A robot's slewing axis ends on a swinging steel pawl that lands on a polyurethane sleeve. I need one pin design for all three places: the pawl's pivot and the two sleeves, so 900 a year.

Each pin stands between a cast base and a 12 mm steel cover, whose facing surfaces are 91 mm apart. The base has a reamed 25 mm hole, 21 mm deep, and the cover a reamed 25 mm through hole in line with it. The pawl is 90 mm high and bored 35 mm. The sleeves are 70 mm high, made for a 35 mm pin and 2% tight on it. In the worst stop a sleeve pushes its pin sideways with 61 kN, spread over its height and centred 53 mm above the base. The hall is dusty and dry.

The 61 kN side load decides this pin. Held at both ends it bends with about 1.1 kNm. On a 35 mm shank that is roughly 250 MPa, so I choose 42CrMo4, turned from both ends, with the shank ground because the pawl swings on it.

The shank is 34.92 mm, free in the pawl's bore and still tight in a sleeve. A slim taper at its upper end helps the sleeve on.

Both ends step down to 24.94 mm for the reamed holes, 20 mm long in the base and 12 mm in the cover. The shoulders are 90.7 mm apart. With 91 mm between base and cover the pin has 0.3 mm of end play and can't get out, so it needs no thread or clip. Chamfers of 1 mm lead both ends in. The finish is black oxide, which adds almost nothing to the fits.

The model, in build123d:

```python
"""Stop pin."""

from build123d import *

TOWER_Z = 226
EAR_Z = 317
BALANCER_Y = -285
LUG_OUT = -358
BORE_D, BARREL_D, ROD_D, PIN_D, PIVOT_DEEP = 60, 70, 30, 40, 70  # bore and pins
WELD_BEVEL = 3.5
PIVOT_COVER_D = 106
PIVOT_DOME = (76, 15)
GLAND_SPIGOT = (61, 18)
ROLLER, SHIM = (40, 51, 68, 38), (40, 50, 1)  # SL04 5008-PP: bore, race, outside, width; DIN 988 shim beside it
ROD_THREAD = (24, 2, 30)
STOP_COVER_T = 12
STOP_PIN_D, STOP_END_D, STOP_END_L = 35, 25, 20


def turned(profile, plane=Plane.XY, rounds=()):
    """A profile of (radius, z) revolved about the plane's normal. rounds: (corner's index, radius)."""
    with BuildPart() as body:
        with BuildSketch(Plane.XZ) as section:
            with BuildLine():
                Polyline(*profile, close=True)
            make_face()
            for index, radius in rounds:
                fillet(section.vertices().sort_by_distance((*profile[index], 0))[0], radius)
        revolve(axis=Axis.Z)
    return plane.location * body.part


def machine(cuts):
    """Takes the cuts out of the part that is being built."""
    add([solid for cut in cuts for solid in cut.solids()], mode=Mode.SUBTRACT)


_end, _r, _z = STOP_END_D / 2 - 0.03, STOP_PIN_D / 2 - 0.04, EAR_Z - TOWER_Z - 0.3  # the three pins are shut in between base and cover
STOP_PIN = [(0, -STOP_END_L), (_end - 1, -STOP_END_L), (_end, 1 - STOP_END_L), (_end, 0), (_r, 0), (_r, _z - 2), (_r - 0.7, _z), (_end, _z), (_end, _z + STOP_COVER_T - 1), (_end - 1, _z + STOP_COVER_T), (0, _z + STOP_COVER_T)]
_r, _root = BARREL_D / 2, BARREL_D / 2 - WELD_BEVEL
RUN_GAP = 0.25
_stud, _end = ROD_THREAD[0] / 2, ROD_THREAD[2]
_r = BORE_D / 2 - RUN_GAP
_r, _z, _bore = GLAND_SPIGOT[0] / 2 - 0.02, -GLAND_SPIGOT[1], ROD_D / 2 + RUN_GAP
_r, _w, _z = PIN_D / 2 - 0.01, 2 * (ROLLER[3] + SHIM[2]), 2 - PIVOT_DEEP
_z = LUG_OUT - BALANCER_Y + ROLLER[3] / 2 + SHIM[2] + 0.2
(_r, _z), _rim = (PIVOT_DOME[0] / 2, PIVOT_DOME[1]), PIVOT_COVER_D / 2
profile = STOP_PIN
cuts = ()

with BuildPart() as part:
    add(turned(profile))
    if cuts:
        machine(cuts)

result = part.part
```
